A probe holder slides on an upright 10 mm rod. Design its upper half. From the rod, x runs toward the disc and y rearward; z rises from the face the disc rests on.

- Disc: axis at x 96, hub 69.7 mm. Its rim, 92.5 mm across, starts at z 1.5. Its key, 10 x 3 mm, hangs 2.5 mm down at radius 40.25, furthest from the rod, and needs 30° each way.
- Lower half: meets ours at z -8 under the disc, z 34 to 38 along the beam; guides the rod at z 24.
- Brake lever: z 30.2 to 39.8, with a 4.75 mm hole at (12, 3). Rod and spring load it with 29 and 12 N.
- Button: 18 mm, from the front at x 31, z 35. Its pin ends at y 5.7, in a bush with a 4.5 mm spigot; travel 2.2 mm.

Allow 3 N for the loaded disc's weight. Ethanol wipes. 1,500 a year.

Rod, disc, brake and button all meet here, so the half is a hollow PC-ABS moulding with 2 mm walls, open at the seam so that the brake lever goes in from below.

- **Crank.** The disc's rim comes within 49.75 mm of the rod's axis, so the beam drops to the ring before that.
- **Rod guide.** A 10.2 mm bore at z 53 lies 29 mm above the lower one. The disc's weight loads each with 3 × 96 / 29 = 10 N, and the play lets it sag 0.2 × 96 / 29 = 0.7 mm.
- **Lever post.** It is 4.4 mm at its tip, with a cross rib at its root. At most 29 + 12 = 41 N presses it sideways while the brake grips, so a screw ties its tip to the lower half and it is held at both ends.
- **Key slot.** It is 3.6 mm wide, and its ends stop the disc at 30°.
- **Bush seat.** This blind hole in the rear wall ends the pin's stroke.
- **Ring.** Four 7 mm bosses take screws from below.

The model, in FreeCAD:

```python
"""Arm top. The face the disc rests on, the brief's z 0, lies at z 126 here."""

import FreeCAD as App
import Part
from FreeCAD import Vector
from math import cos, radians, sin, tan

DRAFT = 0.6
THIN_WALL = 2
PILOT = {2.2: 1.75, 3.5: 2.8}  # holes for thread-forming screws
ROD_D = 10
ARM_REACH = 96
ARM_HALF, BEAM_Z, RING_Z, RING_SEAM, RING_R = 9, (150, 179), (110, 126), 118, (35, 45.5)
BUTTON_AT = (31, 161)
BUTTON_D = 18
ARM_SEAM = [(-15, 164.5), (32, 160), (37.5, RING_SEAM), (160, RING_SEAM)]
PIVOT = (12, 3)
PIVOT_D = 4.4
LEVER_Z = (156.2, 165.8)
ARM_BORE = ROD_D + 0.2
RING_SCREWS = (60, 140, 220, 300)  # degrees round the ring
PIN_FLOOR = 7.9
PIN_MOUTH = 2.2
PIN_BUSH = 4.6
DISC_TURN = 30
KEY_ANGLE = 4.7

UP = Vector(0, 0, 1)
RING_CENTRE = Vector(ARM_REACH, 0, 0)
RING_MID = sum(RING_R) / 2


def slope(degrees):
    return tan(radians(degrees))


def post(d, at, tip, root):
    """An upright boss or cored hole: d across at its tip, widening toward its root."""
    length = abs(root - tip)
    return Part.makeCone(d / 2, d / 2 + length * slope(DRAFT), length, Vector(*at, tip), Vector(0, 0, root - tip))


def rearward(d, at, tip, root):
    """A hole along Y at (x, z)."""
    return Part.makeCylinder(d / 2, abs(root - tip), Vector(at[0], tip, at[1]), Vector(0, root - tip, 0))


def cored(d, at, floor, mouth):
    """A drafted hole that is d across half way down."""
    return post(d - abs(mouth - floor) * slope(DRAFT), at, floor, mouth)


def rib(x, y, tip, root):
    """An upright rib over those spans at its tip, thicker at its root."""
    wires = []
    for z, grow in ((tip, 0), (root, abs(root - tip) * slope(DRAFT))):
        x0, x1, y0, y1 = x[0] - grow, x[1] + grow, y[0] - grow, y[1] + grow
        wires.append(Part.makePolygon([Vector(x0, y0, z), Vector(x1, y0, z), Vector(x1, y1, z), Vector(x0, y1, z), Vector(x0, y0, z)]))
    return Part.makeLoft(wires, True, True)


def outline(points, inset=0):
    """A face inside (x, z) corners; a third number rounds that corner."""
    corners = [Vector(p[0], 0, p[1]) for p in points]
    bends = []
    for i, p in enumerate(points):
        corner = corners[i]
        if len(p) < 3:
            bends.append((corner, None, corner))
            continue
        radius = p[2]
        back = (corners[i - 1] - corner).normalize()
        ahead = (corners[(i + 1) % len(corners)] - corner).normalize()
        half = back.getAngle(ahead) / 2
        middle = (back + ahead).normalize()
        trim = radius / tan(half)
        bends.append((corner + back * trim, corner + middle * (radius / sin(half) - radius), corner + ahead * trim))
    edges = []
    for i, (start, middle, end) in enumerate(bends):
        if middle is not None:
            edges.append(Part.Arc(start, middle, end).toShape())
        edges.append(Part.LineSegment(end, bends[(i + 1) % len(bends)][0]).toShape())
    wire = Part.Wire(edges)
    if inset:
        wire = wire.makeOffset2D(-inset, join=2)
    return Part.Face(wire)


def across(face, reach=300):
    """A side view drawn out both ways."""
    return face.translated(Vector(0, -reach, 0)).extrude(Vector(0, 2 * reach, 0))


def arm_half(z):
    return ARM_HALF - (z - BEAM_Z[0]) * slope(DRAFT)


def arm_slot(z, inset):
    """The arm's plan at height z, with round ends."""
    h = arm_half(z) - inset
    return Part.Wire([
        Part.LineSegment(Vector(0, -h, z), Vector(80, -h, z)).toShape(),
        Part.Arc(Vector(80, -h, z), Vector(80 + h, 0, z), Vector(80, h, z)).toShape(),
        Part.LineSegment(Vector(80, h, z), Vector(0, h, z)).toShape(),
        Part.Arc(Vector(0, h, z), Vector(-h, 0, z), Vector(0, -h, z)).toShape(),
    ])


def arm_body(inset):
    """The cranked arm and its ring, drafted for the upper half."""
    (under, top), (sole, shelf), (bore, r) = BEAM_Z, RING_Z, RING_R
    crank = outline([(-20, under), (24.5, under, 5), (29.5, sole, 19), (62, sole), (62, shelf), (46, shelf, 4), (43, top, 19), (-20, top)], inset)
    lean = 8 * slope(1)
    body = Part.makeLoft([arm_slot(sole - 5, inset), arm_slot(top + 5, inset)], True, True)
    body = body.common(across(crank))
    if not inset:
        # the rims of both flanks and of the round end
        body = body.makeFillet(3, [e for e in body.Edges if e.BoundBox.XLength > 0.5])
    body = body.cut(Part.makeBox(14, 40, 40, Vector(56, -20, 100)))
    section = outline([(bore + lean, sole), (r - lean, sole, 3), (r, RING_SEAM), (r - lean, shelf), (bore + lean, shelf), (bore, RING_SEAM)], inset)
    ring = section.revolve(Vector(0, 0, 0), UP, 360)
    # the ring's closing edge lies in the arm, or in a screw boss
    ring = ring.rotated(Vector(0, 0, 0), UP, RING_SCREWS[1] if inset else 180).translated(RING_CENTRE)
    return body.fuse(ring).removeSplitter()


def under_arm_seam():
    rear, knee, heel, toe = ARM_SEAM
    return across(outline([(-60, rear[1]), rear, (*knee, 11), (*heel, 12), (200, toe[1]), (200, 60), (-60, 60)]))


def button_hole(end=-15):
    return rearward(BUTTON_D + 0.4, BUTTON_AT, -6, end)


def at_ring_screws(shape):
    return [shape.rotated(RING_CENTRE, UP, a) for a in RING_SCREWS]


def key_slot(width):
    """The disc's key runs in this slot."""
    half, turn = width / 2, radians(DISC_TURN + KEY_ANGLE)

    def spot(radius, angle, along=0):
        return Vector(ARM_REACH + radius * cos(angle) - along * sin(angle), radius * sin(angle) + along * cos(angle), RING_Z[1])

    inner, outer = RING_MID - half, RING_MID + half
    wire = Part.Wire([
        Part.Arc(spot(outer, -turn), spot(outer, 0), spot(outer, turn)).toShape(),
        Part.Arc(spot(outer, turn), spot(RING_MID, turn, half), spot(inner, turn)).toShape(),
        Part.Arc(spot(inner, turn), spot(inner, 0), spot(inner, -turn)).toShape(),
        Part.Arc(spot(inner, -turn), spot(RING_MID, -turn, -half), spot(outer, -turn)).toShape(),
    ])
    return Part.Face(wire).extrude(Vector(0, 0, -THIN_WALL))


def make_arm_top():
    ceiling = BEAM_Z[1] - 1
    screw = (ARM_REACH + RING_MID, 0)
    arm = arm_body(0).cut(arm_body(THIN_WALL)).cut(under_arm_seam())
    arm = arm.fuse(post(15, (0, 0), LEVER_Z[1] + 1, ceiling).rotated(Vector(0, 0, 0), UP, 180))
    arm = arm.fuse(post(PIVOT_D, PIVOT, LEVER_Z[0] - 0.2, ceiling))
    arm = arm.fuse(rib((PIVOT[0] - 0.6, PIVOT[0] + 0.6), (-7.3, 7.3), LEVER_Z[1] + 0.2, ceiling)).removeSplitter()
    arm = arm.cut(rearward(PIN_BUSH, BUTTON_AT, PIN_FLOOR, PIN_MOUTH))  # its floor ends the button's stroke
    for boss in at_ring_screws(post(7, screw, RING_SEAM, RING_Z[1] - 1)):
        arm = arm.fuse(boss)
    arm = arm.removeSplitter()
    for hole in at_ring_screws(cored(PILOT[2.2], screw, RING_SEAM + 6.8, RING_SEAM)):
        arm = arm.cut(hole)
    arm = arm.cut(cored(PILOT[2.2], PIVOT, LEVER_Z[0] + 8, LEVER_Z[0] - 1))
    arm = arm.cut(post(ARM_BORE, (0, 0), BEAM_Z[1], LEVER_Z[1]))
    arm = arm.cut(button_hole())
    arm = arm.cut(key_slot(3.6))
    return arm.removeSplitter()


result = make_arm_top()
Part.show(result)
```
